A screw fixes a basket to the tubular leg of a kitchen rack. Tightened on the bare tube, it would flatten it. This part carries the screw's force through the leg instead.

- Leg: 18 mm tube, 0.8 mm wall. There is a 9 mm hole in the outer wall and a 5.5 mm hole in line with it in the inner wall.
- Screw: M5 x 30, head 8.5 mm across, entering from outside. At least 10 mm of it must stand out beyond the leg's inner side, so the head may seat at most 2 mm outside the leg.
- Clamp force: 3 kN, which must reach the inner wall without crushing the tube.
- The outer hole should be covered.
- Indoors, damp at times.
- Quantity: 800,000 a year.

The force has to pass from the screw's head to the inside of the far wall, so the part is a flanged sleeve. Its tip is curved to the leg's 8.2 mm bore radius and bears all round the 5.5 mm hole.

The barrel is 8.8 mm at the flange, which slips into the 9 mm hole, and tapers to 8.2 mm at the tip. The smallest section is 29 mm2, so 3 kN gives 103 MPa. Soft 42CrMo4 steel carries that easily and does not creep, as a plastic sleeve would.

The 11 mm flange covers the hole and is hollowed to hug the leg. It is 1 mm thick in the middle, which leaves 11 mm of screw beyond the leg.

Two curved seats on a small part suit metal injection moulding. The barrel has 1 degree of draft, and the screw hole opens from 5.5 mm at the tip to 5.8 mm under the head. The bush is barrel plated.

CAD program (OpenSCAD, mm):

```openscad
/*
Saddle bush. The screw bears on z = 0. The flange hugs the leg, which lies along x;
the tip bears inside its far wall, so the tube isn't crushed.
*/

$fn = 96;

FRAME_D = 18;
TUBE_WALL = 0.8;
SCREW_HOLE_D = 5.5;
BUSH_D = 8.8;
BUSH_DRAFT = 0.5;
FLANGE_D = 11;
FLANGE_T = 1;
FLANGE_H = 2.5;
FLANGE_TAPER = 5;
DRAFT = 1;

eps = 0.01;

module leg(d) {
    translate([0, 0, FLANGE_T + FRAME_D / 2])
        rotate([0, 90, 0])
            cylinder(h = 2 * FLANGE_D, d = d, center = true);
}

module flange() {
    difference() {
        cylinder(
            h = FLANGE_H,
            r1 = FLANGE_D / 2 - FLANGE_H * tan(FLANGE_TAPER),
            r2 = FLANGE_D / 2
        );
        leg(FRAME_D);
    }
}

// Sinks into the flange by eps.
module bush() {
    translate([0, 0, FLANGE_T - eps])
        cylinder(
            h = FRAME_D + eps,
            r1 = BUSH_D / 2 + eps * tan(DRAFT),
            r2 = BUSH_D / 2 - FRAME_D * tan(DRAFT)
        );
}

module bore() {
    leg(FRAME_D - 2 * TUBE_WALL);
}

module screw_hole() {
    h = FLANGE_T + FRAME_D + eps;
    translate([0, 0, -eps])
        cylinder(
            h = h,
            r1 = SCREW_HOLE_D / 2 + h * tan(BUSH_DRAFT),
            r2 = SCREW_HOLE_D / 2
        );
}

difference() {
    intersection() {
        union() {
            flange();
            bush();
        }
        union() {
            bore();
            translate([0, 0, -eps])
                cylinder(h = FRAME_D / 2 + eps, r = FLANGE_D);
        }
    }
    screw_hole();
}
```
